On its left side a rail trolley is guided by two rollers that must not give way. Each hangs from a carrier under the wheel's bearing housing, and the crew takes the carrier off by hand. Measure from the roller's upright axis and the rail top.

- Housing: flat underside 36 mm up, 60 mm long along the track. It has two reamed 6 mm holes, 30 mm deep, 6.5 mm inward of the axis and 22 mm to each side.
- Catch: a toggle on the housing's front face pulls up with 300 N on a keeper plate 26 mm wide. The plate's two M4 screws are 16 mm apart, 23 mm up, centred 6.5 mm inward.
- Roller: turns on a shoulder screw with an M6 thread 11 mm long. Its 12 mm spacer seats 6 mm up.
- The wheel's face is 20.5 mm outward.
- To pass a raised check rail, the carrier must stay within 40 mm of the rail's gauge face, so it may reach at most 20 mm inward of the axis.
- The rail pushes the roller inward with 45 N, about 15 mm below the rail top.
- Wet, gritty track; 120 a year.

The roller's position is the trolley's datum, so the carrier is a plain solid block with no adjustment. It is milled from 6061 bar and anodised.

It fills the height between spacer and housing, 30 mm, and is 60 mm long so that its front face lies in line with the housing's, where the catch pulls. Its inner face is flush with the keeper's edge, 19.5 mm from the axis. The outer face, at 12.5 mm, stays 8 mm clear of the wheel.

Two 6 mm dowels are pressed 11 mm into the top and slide into the housing's long holes. They fix the position each time, and keep the block from tilting toward the catch, which pulls just in front of it. The rail's push tips the block with 45 x 51 = 2.3 N m; the catch alone resists with 300 x 13 = 3.9 N m. The M6 thread is 13 mm deep, so the screw seats on its spacer before it bottoms.

CAD program (FreeCAD, mm):

```python
"""Fixed carrier."""

import FreeCAD as App
import Part
from FreeCAD import Vector

PITCH = {3: 0.5, 4: 0.7, 5: 0.8, 6: 1.0}
PRESS = 0.02
GAUGE = 1435
WHEEL_D = 110
HOUSING_LOW = -19
BLOCK_W = 60
ROLLER_D = 40
ROLLER_X = GAUGE / 2 - ROLLER_D / 2
CARRIER_LOW, CARRIER_IN, CARRIER_OUT = 6, -19.5, 12.5  # all within 40 of the gauge face, to pass a raised check rail
CARRIER_TOP = WHEEL_D / 2 + HOUSING_LOW
CATCH_X = 691
CARRIER_DOWEL_Y = 22
CARRIER_DOWEL_IN = 11
CATCH_REACH = 38
KEEPER_HOLE = 11
KEEPER_PITCH = 16
KEEPER_THREAD = 9
CATCH_Z = CARRIER_TOP - 2 + CATCH_REACH  # the lever's pivot


def facing(point, normal):
    """The place of a feature on a face with that outward normal."""
    return App.Placement(Vector(*point), App.Rotation(Vector(0, 0, 1), Vector(*normal)))


def spots(points, z, normal=1):
    return [facing((x, y, z), (0, 0, normal)) for x, y in points]


def bore(shape, places, d, depth, lead=0):
    tools = [Part.makeCylinder(d / 2, depth, Vector(0, 0, -depth))]
    if lead:
        tools.append(Part.makeCone(d / 2, d / 2 + lead, lead, Vector(0, 0, -lead)))
    for place in places:
        for tool in tools:
            shape = shape.cut(tool.transformed(place.toMatrix()))
    return shape


def tapped(shape, places, d, depth):
    """A blind metric thread, drilled three pitches deeper."""
    shape = bore(shape, places, d, depth)
    return bore(shape, places, d - PITCH[d], depth + 3 * PITCH[d])


CARRIER_DOWELS = [(CATCH_X - ROLLER_X, y) for y in (-CARRIER_DOWEL_Y, CARRIER_DOWEL_Y)]


def keeper_holes(end):
    return [facing((CATCH_X - ROLLER_X + s * KEEPER_PITCH / 2, end * BLOCK_W / 2, CATCH_Z - CATCH_REACH - KEEPER_HOLE), (0, end, 0)) for s in (-1, 1)]


carrier = Part.makeBox(CARRIER_OUT - CARRIER_IN, BLOCK_W, CARRIER_TOP - CARRIER_LOW, Vector(CARRIER_IN, -BLOCK_W / 2, CARRIER_LOW))
carrier = carrier.makeFillet(2, [e for e in carrier.Edges if e.BoundBox.ZLength > 1])
carrier = tapped(carrier, spots([(0, 0)], CARRIER_LOW, -1), 6, 13)
carrier = bore(carrier, spots(CARRIER_DOWELS, CARRIER_TOP), 6 - PRESS, CARRIER_DOWEL_IN, 0.3)
carrier = tapped(carrier, keeper_holes(1), 4, KEEPER_THREAD)

result = carrier
Part.show(result)
```
